Design the top half of the body from which six legs of a small indoor walking toy hang, 150,000 a year; heights are from the floor and radii from the vertical axis. Each leg, at 0°, 60° and so on, turns on an upright 2 mm pin at radius 31 mm that ends at 66.2 mm, and its bearing, 4.2 mm across at its end, stops at 62.6 mm and pushes up with 75 N if the foot jams; the leg's inner end, 8.6 mm wide, 47.6 to 57.4 mm high and reaching in to radius 19 mm, must be stopped at 16.5° of swing each way, and when it rises 10° about a level axis at radius 38 mm and height 43 mm. A gear ring sits on top at 67.2 mm, held by six screws at radius 29 mm midway between the legs, moving parts pass through the middle out to radius 18 mm, and a bottom half with its floor at 34.8 mm is screwed on from below.

The frame has to hold six pins, stop six legs and join two neighbours, so I make it one ABS moulding that draws straight along the axis. A 1.6 mm ceiling with a 40 mm opening clears the moving parts. Below it hangs a round wall with six windows about 16 mm wide.

Six columns stand between the windows, in line with the gear's screws. Each takes a gear screw at its top and a screw from the bottom half at its foot, and the feet, 4.8 mm across, can locate that half.

Each pin enters a blind seat 3.5 mm deep in a boss that ends at 62.7 mm, 0.1 mm above the leg's bearing. The bearing's end meets the boss over about 8 mm², so the 75 N makes about 9 MPa. Jambs 7.5 mm to each side of a leg's centre line stop its swing, and a rib under the ceiling, down to 60.5 mm, stops its inner end.

The model, in CadQuery:

```python
"""Upper hub frame."""

import math
import cadquery as cq

DRAFT, PIN_DRAFT = 0.7, 0.55
HUB_WALL = 1.6
PILOT = 2.1
SMALL_PILOT = 1.75
PIN = 2.0
LEAD = 0.4  # lead-in chamfers
HUB_R = 28.5
HUB_LOW = 34.8
HUB_TOP = 67.2
COLUMN_R = 28.5
SWING_R, LIFT_R, LIFT_Z = 31, 38, 43
EYE_R = 20.5
EYE_Z = 52
SWING_STOP, LIFT_STOP = 16.5, 10  # degrees each way
LEG_AZIMUTHS = [0, 60, 120, 180, 240, 300]
COLUMN_AZIMUTHS = [a + 30 for a in LEG_AZIMUTHS]


def polar(r, angle, start=(0, 0)):
    return (start[0] + r * math.cos(math.radians(angle)), start[1] + r * math.sin(math.radians(angle)))


def bearing(a, b):
    return math.degrees(math.atan2(b[1] - a[1], b[0] - a[0]))


def oblong(x0, x1, y0, y1):
    return [(x0, y0), (x1, y0), (x1, y1), (x0, y1)]


def around(solid, angles):
    return cq.Workplane("XY").newObject([solid.moved(cq.Location((0, 0, 0), (0, 0, 1), a)) for a in angles])


def pad(points, z0, z1, draft=DRAFT):
    """A prism on the polygon from z0 to z1, narrowing by the draft."""
    start = cq.Wire.makePolygon([cq.Vector(x, y, z0) for x, y in points], close=True)
    inset = abs(z1 - z0) * math.tan(math.radians(draft))
    end = start.offset2D(-inset, "intersection")[0].moved(cq.Location((0, 0, z1 - z0)))
    return cq.Solid.makeLoft([start, end], True)


def posts(d, z0, z1, spots, draft=DRAFT):
    """Round posts, d across at z0, narrowing by the draft toward z1."""
    h = abs(z1 - z0)
    way = cq.Vector(0, 0, math.copysign(1, z1 - z0))
    post = cq.Solid.makeCone(d / 2, d / 2 - h * math.tan(math.radians(draft)), h, cq.Vector(0, 0, z0), way)
    return cq.Workplane("XY").pushPoints(spots).eachpoint(lambda loc: post.moved(loc))


def pilots(d, z0, z1, spots):
    """Cored holes for thread-forming screws, which enter at z0."""
    return posts(d + 0.06, z0, z1, spots, PIN_DRAFT)


def lead_in(d, z, way, spots, by=LEAD):
    """Chamfers the mouth at z of holes that run that way."""
    return posts(d + 2 * by, z, z + way * (by + 0.1), spots, 45)


LIFT_X = LIFT_R - SWING_R
LEVER = SWING_R - EYE_R
THIGH_TOP = 57.4
NOSE_X = -LEVER - 1.5
NOSE_HALF = 4.3
NOSE_LOW = EYE_Z - 4.4
HIP_SEAT, SWING_PIN_Z, SWING_PIN_L = 62.7, 31.2, 35  # the underside of the bosses that hold the swing pins' upper ends
COLUMNS = [polar(COLUMN_R, a) for a in COLUMN_AZIMUTHS]
GEAR_SCREWS = [polar(COLUMN_R + 0.5, a) for a in COLUMN_AZIMUTHS]
HIPS = [polar(SWING_R, a) for a in LEG_AZIMUTHS]
COLUMN_D = 4.8
COLUMN_FOOT = HUB_LOW - 1.5


def tilted(point, angle, about):
    return polar(math.dist(about, point), bearing(about, point) + angle, about)


STOP_ABOVE = tilted((NOSE_X + 0.1, THIGH_TOP), -LIFT_STOP, (LIFT_X, LIFT_Z))[1]
STOP_BESIDE = tilted((NOSE_X + 2, NOSE_HALF + 0.55), -SWING_STOP, (0, 0))[1]

ceiling, lintel = HUB_TOP - HUB_WALL, STOP_ABOVE + 0.2
hub = (
    cq.Workplane("XZ")
    .polyline([
        (HUB_R - 1.05, HUB_LOW), (HUB_R, HUB_LOW), (HUB_R + 0.4, ceiling), (34.6, ceiling),
        (34.6, HUB_TOP), (20, HUB_TOP), (20, ceiling), (HUB_R - 1.45, ceiling),
    ])
    .close()
    .revolve(360, (0, 0, 0), (0, 1, 0))
)
# windows for the legs
window = pad(oblong(20, 33, -STOP_BESIDE - 0.6, STOP_BESIDE + 0.6), HUB_LOW, lintel, PIN_DRAFT)
hub = hub.cut(around(window, LEG_AZIMUTHS))

# stops, and bosses for the swing pins
for side in (-1, 1):
    jamb = [(21.6, STOP_BESIDE), (26.6, STOP_BESIDE + 0.3), (26, STOP_BESIDE + 1.9), (21.6, STOP_BESIDE + 1.1)]
    stop = pad([(x, side * y) for x, y in jamb[::side]], NOSE_LOW, ceiling, -PIN_DRAFT)
    hub = hub.union(around(stop, LEG_AZIMUTHS))
hub = hub.union(around(pad(oblong(20.8, HUB_R - 1, -0.8, 0.8), ceiling, STOP_ABOVE), LEG_AZIMUTHS))
hub = (
    hub.cut(posts(5.6, lintel - 1, HIP_SEAT, HIPS))
    .union(posts(5.8, HIP_SEAT, ceiling, HIPS, -DRAFT))
    # blind holes for the pins
    .cut(posts(PIN - 0.02, SWING_PIN_Z + SWING_PIN_L, HIP_SEAT, HIPS, -PIN_DRAFT))
    .cut(lead_in(PIN + 0.1, HIP_SEAT, 1, HIPS, 0.3))
    .union(posts(COLUMN_D, COLUMN_FOOT + LEAD, ceiling, COLUMNS, -0.6))
    .union(posts(COLUMN_D, COLUMN_FOOT + LEAD, COLUMN_FOOT, COLUMNS, 45))
    .cut(pilots(PILOT, COLUMN_FOOT, COLUMN_FOOT + 19, COLUMNS))
    .cut(pilots(SMALL_PILOT, HUB_TOP, HUB_TOP - 10, GEAR_SCREWS))
)

result = hub
```
